This is the fixed foot of a 50 kg palletizing arm; everything else turns on it. Heights are from its underside, x and y from the waist axis, x to the rear.

- Below: a steel deck with M20 bolts at (±192, ±262) and (±265, ±195), and 12 mm dowels at ±(225, 225).
- Above: the waist reducer's 250 mm output face at height 190, with nine M16 on a 200 circle, two 12 mm dowels that stand out 15 at (50, ±86.6), and a port at (-110, 0) whose old grease must get out through the base.
- The turret turns above 218; only what stops its two buffers may stand higher, up to 255. They must be stopped at x = 282 and height 237, one at y = -72 and one at y = -150, with 115 kN. At the waist's zero an 8 mm pin goes down through the turret into the base at (150, 146).
- Overturning moment 9 kN·m; slewing torque 4.9 kN·m.
- A connector plate, 318 x 188, closes the rear at x = 330. Behind it a 38 mm cable bundle makes a slack loop, then rises through a tube on the axis with a 124 x 10 flange.
- Fork truck forks, 100 x 50, lift the arm here.
- IP54; 300 a year.

A hollow body with a cable room, fork tunnels and a heavy top is work for cores, so it is sand cast. The buffer's blow rules out brittle grey iron, hence ductile.

A drum of 205 radius carries the reducer, and a box behind it runs back to the connector face. The drum's top is at 215, 3 under the turret. Below the reducer's seat the ceiling is 25 thick, and 15 where the cable tube's flange is let in. The stop block is 60 x 78 on a roof 28 thick; 115 kN acting 25 above the roof bends its root to about 47 MPa.

The fork tunnels are 107 x 70. The underside stands on four feet with 10 mm of relief between them, so only these touch the deck and the base can't rock on its middle. One dowel sits in a hole and the other in a slot, so their spacing needn't match exactly. The open underside has a machined rim for a cover and gasket.

The model, in FreeCAD:

```python
"""Base."""

import math

import FreeCAD as App
import Part
from FreeCAD import Vector

DRAFT = 1.2
SLOPE = math.tan(math.radians(DRAFT))
OUTPUT_PLAY = 0.3  # in the pilot round a reducer's output, which its two dowels locate
POINT, HSS_POINT = (math.tan(math.radians(90 - angle / 2)) for angle in (140, 118))  # of a carbide drill, and of the drill press's
PITCH = {3: 0.5, 4: 0.7, 5: 0.8, 6: 1, 8: 1.25, 10: 1.5, 12: 1.75, 16: 2, 20: 2.5}
TAP_DRILL = {3: 2.5, 4: 3.3, 5: 4.2, 6: 5, 8: 6.8, 10: 8.5, 12: 10.2, 16: 14, 20: 17.5}
CLEAR = {3: 3.4, 4: 4.5, 5: 5.5, 6: 6.6, 8: 9, 10: 11, 12: 13.5, 16: 17.5, 20: 22}
SINK = {5: 10, 6: 11, 8: 15, 10: 18, 12: 20, 16: 26, 20: 33}
SPOT_FACE = (12, 1.5)  # under an M6 head on a cast face: width and depth
SLOT_FLOAT, SLOT_LEAD = 1.5, 0.5  # a dowel's room each way along its slot, and the slot's lead-in
CENTRE = [(0, 0)]
UP = Vector(0, 0, 1)
XY = App.Placement()
XZ = App.Placement(Vector(), App.Rotation(Vector(1, 0, 0), 90))  # x and z, seen from the front: its normal is -y


def polar(r, angle, about=(0, 0)):
    return about[0] + r * math.cos(math.radians(angle)), about[1] + r * math.sin(math.radians(angle))


def ring(pcd, count, start=0):
    return [polar(pcd / 2, start + k * 360 / count) for k in range(count)]


def corners(x, y):
    return [(x, y), (-x, y), (-x, -y), (x, -y)]


def contour(wheels, z=0):
    """The outline of a belt laid anticlockwise round wheels (x, y, radius), at this level."""
    following = wheels[1:] + wheels[:1]
    ways = [math.atan2(b[1] - a[1], b[0] - a[0]) - math.asin((b[2] - a[2]) / math.dist(a[:2], b[:2]))
            for a, b in zip(wheels, following)]

    def rim(wheel, way):
        return Vector(wheel[0] + wheel[2] * math.sin(way), wheel[1] - wheel[2] * math.cos(way), z)

    pieces = []
    for k, wheel in enumerate(wheels):
        start = math.degrees(ways[k - 1]) - 90
        sweep = math.degrees((ways[k] - ways[k - 1]) % math.tau)
        pieces.append(Part.makeCircle(wheel[2], Vector(wheel[0], wheel[1], z), UP, start, start + sweep))
        pieces.append(Part.makeLine(rim(wheel, ways[k]), rim(following[k], ways[k])))
    return Part.Wire(pieces)


def disc(r):
    return [(0, 0, r)]


def oblong(x0, y0, x1, y1, r):
    return [(x0 + r, y0 + r, r), (x1 - r, y0 + r, r), (x1 - r, y1 - r, r), (x0 + r, y1 - r, r)]


def prism(wheels, start, end):
    """The outline, extruded straight from one level to another."""
    return Part.Face(contour(wheels, start)).extrude(Vector(0, 0, end - start))


def drafted(wheels, parting, end):
    """The outline at the parting, drawn in by the draft on its way to the end."""
    height = abs(end - parting)
    inset = height * SLOPE
    if len(wheels) == 1:
        x, y, r = wheels[0]
        return Part.makeCone(r, r - inset, height, Vector(x, y, parting), Vector(0, 0, math.copysign(1, end - parting)))
    drawn_in = [(x, y, r - inset) for x, y, r in wheels]
    return Part.makeLoft([contour(wheels, parting), contour(drawn_in, end)], True, True)


def level_edges(shape, z):
    """The edges that lie at this level."""
    return [e for e in shape.Edges if abs(e.CenterOfMass.z - z) < 1e-3]


def slab(wheels, parting, low, high, radii=(0, 0)):
    """A cast body: the outline at the parting, drafted down to low and up to high, with these edge radii."""
    halves = [drafted(wheels, parting, end) for end in (high, low) if end != parting]
    body = halves[0]
    if len(halves) > 1:
        body = body.fuse(halves[1]).removeSplitter()
    for end, radius in zip((low, high), radii):
        if radius:
            body = body.makeFillet(radius, level_edges(body, end))
    return body


def hollow(wheels, mouth, floor, edge=0):
    """A cast pocket: the outline at its mouth, drafted toward its floor."""
    return slab(wheels, mouth, min(mouth, floor), max(mouth, floor), (edge, 0) if floor < mouth else (0, edge))


def blend(piece, body, root, radius):
    """Casts a boss or rib onto a piece, with a fillet at its root, which lies at this level."""
    box = body.BoundBox
    whole = piece.fuse(body).removeSplitter()
    return whole.makeFillet(radius, [e for e in level_edges(whole, root) if box.isInside(e.Vertexes[0].Point)])


def lathed(profile):
    """A turned piece, from the corners (diameter, z) of its half section."""
    points = [Vector(d / 2, 0, z) for d, z in profile]
    return Part.Face(Part.makePolygon(points + points[:1])).revolve(Vector(), UP, 360)


def holes(kind, at, start, end, d, through=False, lead=0, sink=(), plane=XY, fine=0, jig=False):
    """What a line of the hole table takes away: holes at these points of the plane, from one level to another.

    kind: drill, tap, ream or bore; lead: lead-in chamfer; sink: counterbore's diameter and depth;
    fine: the pitch of a fine thread; jig: a blind hole made on the drill press, whose drill is sharper.
    """
    full = abs(end - start)
    depth = full + 0.5 * through
    if sink:
        mouth = [(sink[0], 0.5), (sink[0], -sink[1]), (d, -sink[1])]
    elif lead:
        mouth = [(d + 2 * lead, 0.5), (d + 2 * lead, 0), (d, -lead)]
    else:
        mouth = [(d, 0.5)]
    # the drill that goes first, and the depth of its full diameter
    first, deep = d, full
    if kind == "tap":
        first, deep = (d - fine if fine else TAP_DRILL[d]), full + 3 * (fine or PITCH[d])
    elif kind == "ream":
        first, deep = d - 0.2, full + 2
    if through or kind == "bore":
        floor = [(0, -depth)]
    else:
        floor = [(0, -deep - (HSS_POINT if jig else POINT) * first / 2)]
        if deep > depth:
            floor = [(first, -depth), (first, -deep)] + floor
    tool = lathed([(0, 0.5), *mouth, (d, -depth), *floor])
    out = App.Rotation(Vector(1, 0, 0), 180 if end > start else 0)
    return [tool.transformed((plane * App.Placement(Vector(x, y, start), out)).toMatrix()) for x, y in at]


def clearance(at, start, end, m, sunk=0):
    return holes("drill", at, start, end, CLEAR[m], True, sink=(SINK[m], sunk) if sunk else ())


def tapped(at, start, end, m, through=False, plane=XY):
    return holes("tap", at, start, end, m, through, plane=plane)


def outlet(at, start, end, through=True, plane=XY):
    """Where the old grease comes out: the M8 x 1 thread for a taper plug, and the passage behind it."""
    return (holes("tap", at, start, start + math.copysign(10, end - start), 8, plane=plane, fine=1)
            + holes("drill", at, start, end, 7, through, plane=plane, jig=True))


def bored(at, start, end, d, through=False, lead=1):
    return holes("bore", at, start, end, d, through, lead)


def reamed(at, start, end, d, through=False):
    return holes("ream", at, start, end, d, through, 0.5)


def gauge(at, start, end, through=False):
    """A mastering hole: a pin of 8 goes through one link into the next only while their axis stands at zero."""
    return reamed([at], start, end, 8, through)


def slot(at, toward, start, end, d):
    """A dowel's seat, H7 wide. It points toward the dowel or pilot that locates the piece: it bears torque, and their distance needn't match."""
    angle = math.degrees(math.atan2(toward[1] - at[1], toward[0] - at[0]))
    into = math.copysign(1, end - start)

    def outline(grow=0):
        return [(*polar(way, angle, at), d / 2 + grow) for way in (SLOT_FLOAT, -SLOT_FLOAT)]

    lead_end = start + into * SLOT_LEAD
    lead = prism(outline(SLOT_LEAD), start - into, lead_end)
    lead = lead.makeChamfer(SLOT_LEAD, level_edges(lead, lead_end))
    return lead.fuse(prism(outline(), start, end)).removeSplitter()


BIG_DOWEL, PORT_RING = (12, 30), 10
J1_OUTPUT, J1_OUTPUT_BOLTS = 250, ring(200, 9)
J1_DOWELS = (polar(100, 60), polar(100, -60))
J1_PORT = (-110, 0)  # where the grease leaves the output face, after it has passed both stages and the main bearings
CORD = 2.5
GROOVE_D = 2

DECK_T = 12
BASE_BOLTS = corners(192, 262) + corners(265, 195)
BASE_DOWELS = [(-225, -225), (225, 225)]
BASE, BASE_FLANGE, BASE_RELIEF, BASE_H, BASE_R = 580, 35, 10, 215, 205
FORK_X, FORK_FLARE, FORK_H, FORK_SLOT = 140, 205, 182, (170, 100, 277, 170)  # fork-lift pockets: y and z of the opening
BOX_X, BOX_Y, BOX_WALL = 330, 167, 18
STOP_BLOCK, STOP_H = (252, -150, 312, -72), 34
BOX_CEILING = 184  # under the roof that carries J1's stop block
J1_SEAT, BASE_CEILING, TUBE_FLANGE = 190, 165, (124, 10)
BOX_FACE = App.Placement(Vector(), App.Rotation(Vector(1, 1, 1), 120))  # y and z, with its normal along x
BOX_OPENING, OPENING_R = (-135, 42, 135, 182), 12
BASE_ROOM = (-189, -154, 314, 154, 139, 12)  # its ends, and the radii of its front and rear corners
FLOOR_FACE = 12
FLOOR_RIM = 12.5
FLOOR_SCREWS = [(-195.5, 0), *((x, side * y) for x, y in ((-153, 118), (-50, 160.5), (110, 160.5), (270, 160.5), (320.5, 70)) for side in (1, -1))]
PLATE_SCREWS = [(y, z) for y in (-148, 148) for z in (30, 112, 194)] + [(0, 30), (0, 194)]
EYEBOLTS = corners(258, 262)
REDUCER_RIM = J1_SEAT + 7
TUBE_SEAT = J1_SEAT - TUBE_FLANGE[1]
BASE_BOLT_HOLES = clearance(BASE_BOLTS, BASE_FLANGE, 0, 20, sunk=15)
BASE_DOWEL_HOLES = reamed(BASE_DOWELS, 0, BASE_FLANGE, BIG_DOWEL[0], True)
BASE_DOWEL_SLOT = slot(*BASE_DOWELS[::-1], 0, BIG_DOWEL[1] - DECK_T + 2, BIG_DOWEL[0])
BASE_EYE_THREADS = tapped(EYEBOLTS, BASE_FLANGE, 0, 12, True)
BASE_REDUCER_SEAT = bored(CENTRE, REDUCER_RIM, J1_SEAT, J1_OUTPUT + OUTPUT_PLAY)
BASE_TUBE_SEAT = bored(CENTRE, J1_SEAT, TUBE_SEAT, TUBE_FLANGE[0], lead=0.5)
BASE_CABLE_WAY = bored(CENTRE, TUBE_SEAT, BASE_CEILING, 70, True, 0)
BASE_TUBE_THREADS = tapped(ring(111, 4, 45), TUBE_SEAT, BASE_CEILING, 5, True)
BASE_CARRIER_HOLES = clearance(J1_OUTPUT_BOLTS, BASE_CEILING, J1_SEAT, 16, sunk=2)
BASE_PLATE_THREADS = tapped(PLATE_SCREWS, BOX_X, BOX_X - 10, 6, plane=BOX_FACE)
BASE_FLOOR_THREADS = tapped(FLOOR_SCREWS, FLOOR_FACE, FLOOR_FACE + 10, 5)
BASE_EARTH_THREAD, BASE_CLIP_THREAD = (tapped([at], BASE_CEILING, BASE_CEILING + deep, 6) for at, deep in (((180, -25), 11), ((170, -125), 12)))
BASE_SIDE_SCREWS = [(x, z, round((z - BASE_RELIEF) * SLOPE, 1)) for x, z in ((240, 130), (295, 65))]  # x, z and the side's draft there
BASE_SIDE_THREADS = [tool for x, z, draft in BASE_SIDE_SCREWS
                     for tool in tapped([(x, z)], BOX_Y - draft - SPOT_FACE[1], BASE_ROOM[3] - draft, 6, True, XZ)]
SEAT_RUN_OUT = 14  # the radius at the ends of the milled flats under these two screws
OUTPUT_DOWEL_END = J1_SEAT - (BIG_DOWEL[1] / 2 + 1)
# the reducer's first dowel, and the seat of the O-ring round its grease port
BASE_OUTPUT = (reamed([J1_DOWELS[0]], J1_SEAT, OUTPUT_DOWEL_END, BIG_DOWEL[0])
               + bored([J1_PORT], J1_SEAT, J1_SEAT - GROOVE_D, PORT_RING + 2 * CORD, lead=0))
# the reducer's second dowel lies in a slot, as deep as the hole of the first
BASE_OUTPUT_SLOT = slot(J1_DOWELS[1], J1_DOWELS[0], J1_SEAT, OUTPUT_DOWEL_END, BIG_DOWEL[0])
GALLERY_Z = 174  # J1's old grease sinks out of the reducer, and runs through the ceiling to a plug in the base's front
BASE_SUMP = holes("drill", [J1_PORT], J1_SEAT - GROOVE_D, GALLERY_Z - 1, 8)
BASE_DRAIN = outlet([(0, GALLERY_Z)], (GALLERY_Z - BASE_RELIEF) * SLOPE - BASE_R, J1_PORT[0], False, BOX_FACE)
J1_GAUGE = (150, 146)
BASE_GAUGE = gauge(J1_GAUGE, BASE_H - 3, BASE_H - 18)


def room_corners(grow=0):
    """Corners (x, y, radius) of the room in the base, grown by this much."""
    x0, y0, x1, y1, front, rear = BASE_ROOM
    return [(x0 - grow, y0 - grow, front + grow), (x1 + grow, y0 - grow, rear + grow), (x1 + grow, y1 + grow, rear + grow), (x0 - grow, y1 + grow, front + grow)]


def base_room(grow=0):
    return [(x - math.copysign(r, x), y - math.copysign(r, y), r) for x, y, r in room_corners(grow)]


def fork_tunnels(reach):
    tunnel = prism(oblong(*FORK_SLOT, 6), -reach, reach).transformed(BOX_FACE.toMatrix())
    return [tunnel, tunnel.rotated(Vector(), UP, 180)]


def fork_plan(wall=0):
    """A fork pocket from above, flared toward the drum; with a wall, the hollow under it."""
    tip = (FORK_X - 16, BASE / 2 - 20, 24 - wall)
    root = (FORK_FLARE - 28, BOX_Y + 13, 10) if wall else (FORK_FLARE + 2, BOX_Y - 4, 9)
    return [(-root[0], *root[1:]), root, tip, (-tip[0], *tip[1:])]


def base_skin():
    """The base as its pattern has it: its rooms and the fork pockets are still full."""
    half, rear = BASE / 2, BOX_X + 5.5  # the rear face is drafted in its stock
    drum = slab(disc(BASE_R), BASE_RELIEF, BASE_RELIEF, BASE_H, (0, 14))
    box = slab(oblong(100, -BOX_Y, rear, BOX_Y, 10), BASE_RELIEF, BASE_RELIEF, BASE_H - 3, (0, 6))
    flange = slab(oblong(-half, -half, half, half, 32), BASE_RELIEF, BASE_RELIEF, BASE_FLANGE, (0, 4))
    fork = slab(fork_plan(), BASE_RELIEF, BASE_RELIEF, FORK_H, (0, 8))
    forks = [fork, fork.rotated(Vector(), UP, 180)]
    sole = [(FORK_X + 16, half - 11, 10), (FORK_FLARE + 4, BOX_Y + 11, 10), (half - 11, BOX_Y + 11, 10), (half - 32, half - 32, 31)]
    foot = slab(sole, BASE_RELIEF, 0, BASE_RELIEF)
    feet = [foot, foot.mirror(Vector(), Vector(0, 1, 0)), foot.mirror(Vector(), Vector(1, 0, 0)), foot.rotated(Vector(), UP, 180)]
    skin = drum
    for bodies in ([box], [flange], forks, feet):
        skin = skin.fuse(bodies).removeSplitter()
    skin = blend(skin, slab(oblong(*STOP_BLOCK, 8), BASE_H - 5, BASE_H - 5, BASE_H + STOP_H, (0, 4)), BASE_H - 3, 4)
    skin = skin.cut(hollow(disc(BASE_R - 20), BASE_H + 1, FORK_H + 1, 6)).removeSplitter()
    return blend(skin, slab(disc(J1_OUTPUT / 2 + 12), FORK_H, FORK_H, REDUCER_RIM), FORK_H + 1, 5)


def base_cores(reach=1):
    """The room inside, and the hollows under the fork pockets; they stand out below by reach."""
    room = slab(base_room(), BASE_RELIEF, BASE_RELIEF - reach, BASE_CEILING, (0, 10))
    room = room.fuse(hollow(oblong(200, -140, BASE_ROOM[2] - 4, 140, 14), BASE_CEILING - 12, BOX_CEILING, 8)).removeSplitter()
    pocket = slab(fork_plan(14), BASE_RELIEF, BASE_RELIEF - reach, FORK_SLOT[1] - 12, (0, 8))
    return [room, pocket, pocket.rotated(Vector(), UP, 180)]


def side_seat(x, z, draft):
    """What the flat under a screw's head takes off the base's side."""
    wide = SPOT_FACE[0]
    y = -(BOX_Y - draft - SPOT_FACE[1]) - SEAT_RUN_OUT
    sweep = [(y, z + end, SEAT_RUN_OUT) for end in (wide / 2, -wide / 2)]
    return prism(sweep, x - wide / 2, x + wide / 2).transformed(BOX_FACE.toMatrix())


part = base_skin()
for core in base_cores() + fork_tunnels(FORK_FLARE + 12):
    part = part.cut(core)
part = part.removeSplitter()
part = part.cut(Part.makeBox(50, BASE + 100, 400, Vector(BOX_X, -BASE / 2 - 50, -50))).removeSplitter()
opening = prism(oblong(*BOX_OPENING, OPENING_R), BOX_X - BOX_WALL - 10, BOX_X).transformed(BOX_FACE.toMatrix())
part = part.cut(opening).removeSplitter()
part = part.cut(prism(base_room(FLOOR_RIM + 1), 0, FLOOR_FACE)).removeSplitter()
part = part.cut(BASE_BOLT_HOLES + BASE_DOWEL_HOLES + BASE_EYE_THREADS + BASE_REDUCER_SEAT + BASE_TUBE_SEAT + BASE_CABLE_WAY
                + BASE_TUBE_THREADS + BASE_CARRIER_HOLES + BASE_PLATE_THREADS + BASE_FLOOR_THREADS
                + BASE_EARTH_THREAD + BASE_CLIP_THREAD + BASE_GAUGE).removeSplitter()
part = part.cut(BASE_OUTPUT + BASE_SUMP + BASE_DRAIN + BASE_SIDE_THREADS).removeSplitter()
part = part.cut([side_seat(*screw) for screw in BASE_SIDE_SCREWS]).removeSplitter()
part = part.cut(BASE_OUTPUT_SLOT).removeSplitter()
part = part.cut(BASE_DOWEL_SLOT).removeSplitter()

result = part
Part.show(result)
```
